An operator's console has two service sockets behind a small opening. This part closes the opening and keeps the console's nitrogen purge in. Positions count from the opening's centre, seen from the front.

- Opening: 100 x 251 mm, corner radius 12 mm, in a 10 mm panel. The part closes flush with the panel's front.
- Hinges: two, on the front, at heights ±77.5 mm, with their pins at x = -49 mm. Their M3 screws sit at x = -42.2 mm, 8 mm above and below each hinge's middle. It swings 180°.
- Stop frame: 10 mm thick, behind the panel, reaching 10 mm into the opening all round. Its foam, 5 mm wide from the opening's edge inward, stands 1 mm proud and must be pressed level.
- Latches: two quarter-turn latches with M12 barrels and a grip of 20 mm. The cam is 18 mm wide and reaches 27 mm; the nut is 16 mm across flats.
- Opened by hand, indoors.
- 25 a year.

What has to be settled here is the thickness, the gap and the place of the latches.

The latches grip 20 mm. The frame takes 10 mm of that, so the door is 10 mm thick, which also brings it flush with the panel. It measures 96 x 247 mm, 2 mm inside the opening all round, with 10 mm corners that keep the gap even. It still covers 3 mm of the foam's width.

The latch holes are 12.2 mm and lie at x = 27 mm, level with the hinges. There a shut cam reaches x = 54 mm and laps the frame, whose edge is at 40 mm, by 14 mm. Turned open, the cam ends at 36 mm and clears it. Nearer the edge, nut and cam would soon foul the frame.

PP sheet is routed to the outline in one setting. The door weighs 9.6 x 24.7 x 1 cm x 0.91 g/cm³ = 216 g, so two small hinges carry it. Their M3 threads are cut straight into the sheet.

The part in CadQuery (millimetres):

```python
"""Console door. x counts from the opening's centre, y from the floor, with that centre at y = 1231.5; the front is z = 10."""

import cadquery as cq

WALL = 10
SIDES = (-1, 1)
DOOR_GAP, DOOR_R, LATCH_IN = 2, 12, 23
HINGE_HOLES = (13.6, 16)
LATCH_THREAD = 12
SMALL_DOOR, SMALL_HINGES_Z = (-50, 50, 1106, 1357), (1154, 1309)


def grown(opening, by):
    return (opening[0] - by, opening[1] + by, opening[2] - by, opening[3] + by)


def hinge_screws(x, heights):
    return [(x, z + s * HINGE_HOLES[1] / 2) for z in heights for s in SIDES]


SMALL_HINGE_X = SMALL_DOOR[0] + DOOR_GAP / 2
LEAF = HINGE_HOLES[0] / 2
SMALL_LATCHES = [(SMALL_DOOR[1] - LATCH_IN, z) for z in SMALL_HINGES_Z]
opening = SMALL_DOOR
hinge_holes = hinge_screws(SMALL_HINGE_X + LEAF, SMALL_HINGES_Z)
latches = SMALL_LATCHES

x0, x1, y0, y1 = grown(opening, -DOOR_GAP)

leaf = (
    cq.Workplane("XY")
    .center((x0 + x1) / 2, (y0 + y1) / 2)
    .rect(x1 - x0, y1 - y0)
    .extrude(WALL)
    .edges("|Z")
    .fillet(DOOR_R - DOOR_GAP)
    .faces(">Z")
    .workplane(origin=(0, 0, 0))
    .pushPoints(hinge_holes)
    .hole(3)  # tapped
    .pushPoints(latches)
    .hole(LATCH_THREAD + 0.2)
)

result = leaf
```
